The outer half of a small split wheel rim, for a robot on pneumatic tyres. It meets its partner at the wheel's mid-plane, which is the datum.

The tyre is a 4.10/3.50-4 with a tube: 100 mm bead seat, 55 mm between the flanges of the two halves, run at 1 bar. Its widest part is at 90 mm radius. The valve is 8 mm thick and comes inward 11 mm outside the mid-plane.

The hub has a 32 mm pilot and four M8 threads on a 70 circle; the bolts' flanges are 18 across. Between those threads, on the same circle, it has four 12 mm holes that leave room for whatever joins the halves. Users must be able to take the wheel off with the tyre still inflated. Each wheel carries 230 N, three times that on bumps, in mud and wet. 1,200 a year.

Disc, bead seat and flange are one round shell, which spins well from a 1.5 mm disc of DC01. At 1,200 a year a mandrel is enough and no press tool is needed. Powder coat keeps off the rust.

The centre hole is 32.4 mm, to slip over the pilot. Four 9 mm holes take the hub's bolts. The disc stays flat to 45.5 mm radius, so the bolts' flanges, which reach 44, sit fully on it.

The tyre pushes the halves apart with about 0.1 x π x (90² − 50²) = 1,760 N. Four studs carry it, 440 N each, pressed into 5 mm holes between the wheel bolts. They hold the rim shut when those bolts are out. How far the thin disc bends at 1 bar is to be tested.

A 10 mm hole through the seat passes the valve. The flange ends in a lip flared outward, which stiffens the edge.

The model, in build123d:

```python
"""Rim half. The outer half carries the studs and passes the valve."""

import math
from build123d import *

def polar(d, angles):
    return [(d / 2 * math.cos(math.radians(a)), d / 2 * math.sin(math.radians(a))) for a in angles]


CLEAR = {3: 3.4, 4: 4.5, 5: 5.5, 6: 6.6, 8: 9}  # clearance holes
BEAD_D, RIM_W, RIM_D, RIM_T, RIM_R, RIM_LIP = 100, 55, 126, 1.5, 3, 5
BOLT_CIRCLE = 70
WHEEL_BOLTS = polar(BOLT_CIRCLE, (45, 135, 225, 315))
RIM_STUDS = polar(BOLT_CIRCLE, (0, 90, 180, 270))
VALVE_Z = 11
VALVE_HOLE = 10
HUB_PILOT_D = 32


def bent_section(plane, points, thick, radius):
    """The section of a bent sheet whose middle runs through the points."""
    with BuildSketch(plane) as section:
        with BuildLine():
            FilletPolyline(*points, radius=radius + thick / 2)
        trace(line_width=thick)
    return section.sketch


def rim_line():
    """The middle of the rim's sheet: disc, bead seat, flange and lip."""
    seat, flange = (BEAD_D - RIM_T) / 2, (RIM_W + RIM_T) / 2
    return [(HUB_PILOT_D / 2 + 0.2, RIM_T / 2), (seat, RIM_T / 2), (seat, flange), ((RIM_D - RIM_T) / 2 - RIM_LIP, flange), ((RIM_D - RIM_T) / 2, flange + RIM_LIP)]


def rim_shell(stud_hole):
    with BuildPart() as rim:
        revolve(bent_section(Plane.XZ, rim_line(), RIM_T, RIM_R), Axis.Z)
        with Locations(*WHEEL_BOLTS):
            Hole(CLEAR[8] / 2)
        with Locations(*RIM_STUDS):
            Hole(stud_hole / 2)
    return rim.part


with BuildPart() as rim:
    add(rim_shell(5))
    with BuildSketch(Plane.YZ):
        with Locations((0, VALVE_Z)):
            Circle(VALVE_HOLE / 2)
    extrude(amount=BEAD_D / 2, mode=Mode.SUBTRACT)

result = rim.part
```
